The steel front of a fan module needs an electrical joint to the roof of the bay it slides into. Along the top of the front runs a flange 29.6 mm wide, painted black like the rest of the front, with a relief slot 0.9 mm wide at each end. The flange reaches 4.5 mm back from the front face; the bend takes up the first 1.5 mm, and the rest is flat. The roof is 1.0 mm above it, give or take 0.1 mm.

The module slides in and out at right angles to the flange's length, so your part gets wiped by the roof's edge each time. It must not add much to a plugging force that is limited to 40 N in all, and it should press the module down on the bay's floor. We need 50,000 a year.

A gap that varies from 0.9 to 1.1 mm calls for something soft. The gasket is foam in a conductive fabric skin, 1.5 mm high. It is squeezed by a third at the nominal gap, and by 27 to 40% at the limits, so it always touches and never goes solid.

The section is a D, 3.6 mm wide. Its round crown meets the roof's edge on a slope and slides under, where a square profile would be caught and peeled off. The flat side is stuck down with conductive tape, its back edge flush with the flange's. That puts 3.0 mm of the width on the flat and 0.6 mm over the bend, which falls away by only 0.13 mm there.

The tape passes current only to bare metal, and the flange is painted: as drawn, the joint fails. Before it is made, the front must be zinc-plated, and the flange's top masked off when the front is painted.

It is 30.6 mm long, half a millimetre more than the flange at each end, which covers part of the relief slots. With one constant section it is simply cut from a bought profile, and needs no tool of its own.

CAD program (FreeCAD, mm):

```python
"""EMI gasket."""

import math

import FreeCAD as App
import Part
from FreeCAD import Vector

GASKET_LONG = 30.6
GASKET_WIDE = 3.6
GASKET_HIGH = 1.5

# Foam in a conductive fabric skin
ellipse = Part.Ellipse(Vector(0, 0, 0), GASKET_WIDE / 2, GASKET_HIGH)
arc = Part.ArcOfEllipse(ellipse, 0, math.pi).toShape()
base = Part.LineSegment(
    Vector(-GASKET_WIDE / 2, 0, 0), Vector(GASKET_WIDE / 2, 0, 0)
).toShape()
profile = Part.Face(Part.Wire([arc, base]))
upper = profile.extrude(Vector(0, 0, GASKET_LONG / 2))
lower = profile.extrude(Vector(0, 0, -GASKET_LONG / 2))
gasket = upper.fuse(lower).removeSplitter()

result = gasket
Part.show(result)
```
